Side arm of a pair of magnifying glasses, for heads about 150 mm wide; 30,000 a year. Datum: the upright hinge axis, 68.9 mm from the middle of the glasses. y runs back, x outward, z up.

- The front's lug, z 27 to 29.6, has a 1.7 mm hole on the axis and reaches 3.2 mm back and inward from it. Above and below the lug the front leaves R2.3 free round the axis, and is open from there inward and back; below z 23.3 it is open right across, from y −2.3 back.
- An M1.6 × 8 self-tapping screw enters from below.
- The front's end piece stops at y 4: outer face x 5, 6 mm wide, z 20 to 35.4. A pad on it, at x 3.1, stands 0.3 mm out and stops the open arm.
- The arm folds inward by 90°, with light friction.
- A rubber grip, 5.4 mm thick, will be moulded on from y 57.5 to 113. Its edges run from z 18.3 and 21.4 at y 60 to z 1.7 and 7.3 at y 111. It must not peel off.

The arm has to spring round a head and take a self-tapping screw, so I mould it in PA6, which is tough and bends without cracking.

At the hinge only a fork crosses the seam. Its 2 mm lower knuckle has a 1.7 mm clearance hole; the 5 mm upper one has a 1.3 mm pilot, in which the screw finds 3.4 mm of thread. Tightening it pinches the lug, and that is the friction. The R2 knuckles are flattened by 0.3 mm in front to make room for the gate's stub, which leaves 0.85 mm beside the lower hole. The shoulder at y 4.3 butts on the front's pad.

From there the section continues the end piece's facets and slims to 3.6 mm. It bows inward, to x −23 at the tip, 120 mm behind the hinge, so a head spreads it.

Four windows, with ribs between them, let the rubber flow through from face to face. They stay 0.5 mm inside the grip's edges. On the inner face, a shallow scoop of R5 at each end lets the rubber end with some thickness.

The part in FreeCAD (millimetres):

```python
"""Right temple."""

import math
import FreeCAD as App
import Part
from FreeCAD import Vector

FRONT_ROWS = [
    (0, 0, 0, 5, 38.1, 37.3, 23.3, 18.5, 0, 0.2, 0),
    (7.8, 0.5, 5, 5.2, 38.7, 37.5, 23.3, 18.5, 0, 0.2, 0),
    (15.6, 2.2, 10, 5.2, 40.2, 38.8, 23.3, 18.5, 0, 0.2, 0),
    (30.9, 6.4, 20, 5.4, 42.6, 40.8, 23.3, 18.5, 0, 0.2, 0.3),
    (45.2, 13.1, 30, 5.4, 42.6, 40.6, 23.3, 18, 0, 0.2, 0.6),
    (58.1, 22.2, 40, 5.8, 40.9, 38.2, 22.4, 17.7, 0, 0.2, 1.2),
    (66.2, 29.2, 48, 6.4, 39.1, 35.6, 21.4, 17.4, 0, 0.2, 1.8),
    (68.6, 32.3, 58, 6.2, 38.2, 34.8, 21.4, 17.7, 0.3, 1.2, 2),
    (71.5, 41.3, 76, 5.6, 36.7, 33.5, 22.8, 19.1, 0.7, 2.6, 1.6),
    (73.9, 50.5, 90, 6, 35.4, 32.5, 24.8, 20, 1.2, 3.8, 0.8)]
EDGE_R = 0.8
HINGE_Y = 46.5
SEAM_GAP = 0.3
TEMPLE_ROWS = [
    (-3, 3.2, 5.8, 36.3, 33.2, 25.3, 19.8, 1.2, 3.6),
    (4, 5, 6, 35.4, 32.5, 24.8, 20, 1.2, 3.8),
    (14.5, 5.9, 5, 33.6, 31.3, 23.8, 20.4, 0.8, 2.8),
    (26.5, 6, 4.6, 31.5, 29.6, 22.4, 19.8, 0.5, 2.4),
    (39, 5.1, 4.2, 28.9, 27.2, 20.7, 18.3, 0.3, 2),
    (45, 4.2, 4, 27.6, 26.2, 19.4, 17.2, 0.2, 1.6),
    (49.5, 3.4, 3.8, 26.5, 25.3, 20.4, 18.7, 0.2, 1.4),
    (60.5, 1.4, 3.7, 24.1, 23, 18.3, 17, 0.1, 1.2),
    (71, -1.4, 3.6, 21.6, 20.6, 15.6, 14.4, 0, 1.2),
    (82, -5.1, 3.6, 19, 18, 11.9, 10.7, 0, 1.2),
    (91.5, -9, 3.6, 16.2, 15.3, 7.4, 6.2, 0, 1.2),
    (99.5, -12.3, 3.6, 13.5, 12.5, 3.3, 2.1, 0, 1.2),
    (107, -15.8, 3.6, 10.7, 9.7, 1.5, 0.3, 0, 1.2),
    (114, -19.1, 3.5, 8, 7, 1.2, 0, 0, 1.2),
    (118.5, -21.6, 3.3, 5.6, 4.9, 1.6, 0.6, 0, 1.1),
    (120.5, -22.9, 2.6, 3.9, 3.3, 2.2, 1.7, 0, 0.8)]
KNUCKLE_R = 2
KNUCKLE_TOP = 34.6
GATE_FLAT = 0.3  # flat across the knuckles' noses, so that the gate's vestige clears the front
FORK_Z = 27
FORK_GAP = 2.6
FORK_LUG = 2
HINGE_SCREW_D = 1.6
HINGE_PILOT = 1.3
HINGE_HOLE_L = 8.6
PAD_ROWS = [(57.5, 0.3, 4.2, 18.9, 20.2), (60, -0.2, 5.4, 18.3, 21.4), (71, -3.1, 5.4, 15.6, 19.6), (82, -6.8, 5.4, 12.2, 17.3), (91.5, -10.7, 5.4, 7.8, 14.6),
            (99.5, -14, 5.4, 3.7, 11.9), (106, -17, 5.4, 1.9, 9.3), (111, -19.4, 5.4, 1.7, 7.3), (113, -20.4, 4.6, 2.9, 5.6)]
SCOOPS, SCOOP_R = [(-6.3, 56.6, 19.9), (-26.1, 110.7, 4.3)], 5
PAD_WINDOWS, PAD_KEY = 4, 0.5  # key: how far the pad laps over its windows
SEAM = FRONT_ROWS[-1][1] - HINGE_Y


def flow(rows, count):
    """Rows at even steps along smooth curves that pass through the given ones without overshoot."""
    steps = [math.dist(a[:2], b[:2]) for a, b in zip(rows, rows[1:])]
    run = [0]
    for step in steps:
        run.append(run[-1] + step)
    rates = [[(v - u) / h for u, v in zip(a, b)] for a, b, h in zip(rows, rows[1:], steps)]
    slopes = [rates[0], *([2 * p * q / (p + q) if p * q > 0 else 0 for p, q in zip(a, b)] for a, b in zip(rates, rates[1:])), rates[-1]]
    for i in range(count):
        s = run[-1] * i / (count - 1)
        k = min(sum(r <= s for r in run), len(steps)) - 1
        h, t = steps[k], (s - run[k]) / steps[k]
        yield [a + (b - a) * t * t * (3 - 2 * t) + h * t * (1 - t) * (p * (1 - t) - q * t) for a, b, p, q in zip(rows[k], rows[k + 1], slopes[k], slopes[k + 1])]


def section(x, y, corners, radius=EDGE_R):
    """An upright section with rounded corners, each given as (inward from x, y; height)."""
    points = [Vector(x - u, y, z) for u, z in corners]
    toward = lambda a, b: a + (b - a) * min(radius / (b - a).Length, 0.4)
    bends = [(toward(b, a), b, toward(b, c)) for a, b, c in zip(points[-1:] + points, points, points[1:] + points)]
    edges = []
    for a, b in zip(bends, bends[1:] + bends):
        curve = Part.BezierCurve()
        curve.setPoles(list(a))
        edges += [curve.toShape(), Part.makeLine(a[-1], b[0])]
    return Part.Wire(edges)


def facets(width, ridge, crease, knee, low, lean, bevel):
    """Corners of the section that front and temples share."""
    return [(width, ridge), (0, crease), (lean, knee), (bevel, low), (width, low)]


temple = Part.makeLoft([section(x, y, facets(*rest)) for y, x, *rest in flow(TEMPLE_ROWS, 52)], True, False, False, 8)

# windows that key the pad, with ribs between them
stations = list(flow(PAD_ROWS[1:-1], 4 * PAD_WINDOWS + 1))
for k in range(PAD_WINDOWS):
    rows = stations[4 * k + 1:4 * k + 5]
    outline = [Vector(-40, y, low + PAD_KEY) for y, *_, low, _ in rows] + [Vector(-40, y, top - PAD_KEY) for y, *_, top in rows[::-1]]
    window = Part.Face(Part.makePolygon(outline + outline[:1]))
    temple = temple.cut(window.extrude(Vector(80, 0, 0)))

# a scoop at each end of the pad
for center in SCOOPS:
    scoop = Part.makeSphere(SCOOP_R)
    scoop.Placement = App.Placement(Vector(*center), App.Rotation(Vector(0, 0, 1), 180))  # seam away from the temple
    temple = temple.cut(scoop)

# all but the fork is cut away before the seam
half_flat = math.degrees(math.acos(1 - GATE_FLAT / KNUCKLE_R))
left = Part.makeCircle(KNUCKLE_R, Vector(0, 0, 0), Vector(0, 0, 1), 180, 270 - half_flat)
right = Part.makeCircle(KNUCKLE_R, Vector(0, 0, 0), Vector(0, 0, 1), 270 + half_flat, 360)
shank = Part.makePolygon([
    Vector(KNUCKLE_R, 0, 0),
    Vector(KNUCKLE_R, 2 * SEAM, 0),
    Vector(-2 * KNUCKLE_R, 2 * SEAM, 0),
    Vector(-2 * KNUCKLE_R, 0, 0),
    Vector(-KNUCKLE_R, 0, 0)])
nose = Part.makeLine(left.Vertexes[-1].Point, right.Vertexes[0].Point)
knuckle = Part.Face(Part.Wire([right, *shank.Edges, left, nose]))
waste = Part.makeBox(20, 20, 100, Vector(-10, SEAM + SEAM_GAP - 20, -50))
for low, top in ((FORK_Z - FORK_LUG, FORK_Z), (FORK_Z + FORK_GAP, KNUCKLE_TOP)):
    waste = waste.cut(knuckle.translated(Vector(0, 0, low)).extrude(Vector(0, 0, top - low)))
temple = temple.cut(waste)

hinge = Vector(0, 0, FORK_Z - FORK_LUG)
temple = temple.cut(Part.makeCylinder(HINGE_SCREW_D / 2 + 0.05, FORK_LUG, hinge))
temple = temple.cut(Part.makeCylinder(HINGE_PILOT / 2, HINGE_HOLE_L, hinge))

result = temple
Part.show(result)
```
